- A stop that grips a toy's steering post. One sits on top of the wooden deck; the other sits between the post's head and the fork disc.
- Post: steel wire, 2.0 ±0.025 mm, plain under both stops. Its head is 3.2 mm across.
- The lower stop bears on the disc's hub, 5.0 mm across. The hub's face lies 1 mm up inside the disc's hollow underside, where the nearest walls, the bosses of the two fork rods, stand 6 mm from the post's axis. From the hub's face to the post's head there is 3.0 mm.
- The upper stop turns on the deck around a 2.2 mm hole, pulled down by a spring washer with 6 N.
- It is pushed on by hand along up to 60 mm of post, and must hold without glue.
- Needed: 100,000 a year.

One moulding serves both places if it is 3.0 mm long and clears the bosses. At 4.8 mm across it has 3.6 mm of room to them and lies wholly on the hub, and on the deck it covers the 2.2 mm hole well.

The grip comes from a 1.9 mm bore on 2.0 mm wire. With the bore held between 1.885 and 1.95 mm it is always 0.025 to 0.14 mm tight. At the tightest the bore stretches by 0.14 / 1.885 = 7 %. HDPE bears that; ABS would be well past its yield and could crack.

A 0.3 mm lead-in at both ends of the bore starts it on the wire either way round. One outer edge is rounded by 0.3 mm. It has no undercut, so a two-plate mould is enough.

The part in build123d (millimetres):

```python
"""Sleeve."""

from build123d import *

LEAD = 0.3  # lead-in of the bore, and rounding of one outer edge
TIGHT_BORE = 1.9  # in a moulded hub that sits on plain wire, with no knurl to hold it
SLEEVE_D, SLEEVE_L = 4.8, 3.0
BOTTOM = (Align.CENTER, Align.CENTER, Align.MIN)


def half_section(points):
    """A closed outline of (radius, z) points, to be revolved about Z."""
    with BuildSketch(Plane.XZ) as section:
        Polygon(*points, align=None)
    return section.sketch


def bore_section(d, z0, z1, lead=(True, True)):
    """A bore from z0 to z1 with a lead-in at each open end."""
    r = d / 2
    low = [(r + LEAD, z0), (r, z0 + LEAD)] if lead[0] else [(r, z0)]
    high = [(r, z1 - LEAD), (r + LEAD, z1)] if lead[1] else [(r, z1)]
    return half_section([(0, z0), *low, *high, (0, z1)])


bore_d = TIGHT_BORE

with BuildPart() as sleeve:
    Cylinder(SLEEVE_D / 2, SLEEVE_L, align=BOTTOM)
    fillet(sleeve.edges().sort_by(Axis.Z)[-1], LEAD)
    revolve(bore_section(bore_d, 0, SLEEVE_L), Axis.Z, mode=Mode.SUBTRACT)

result = sleeve.part
```
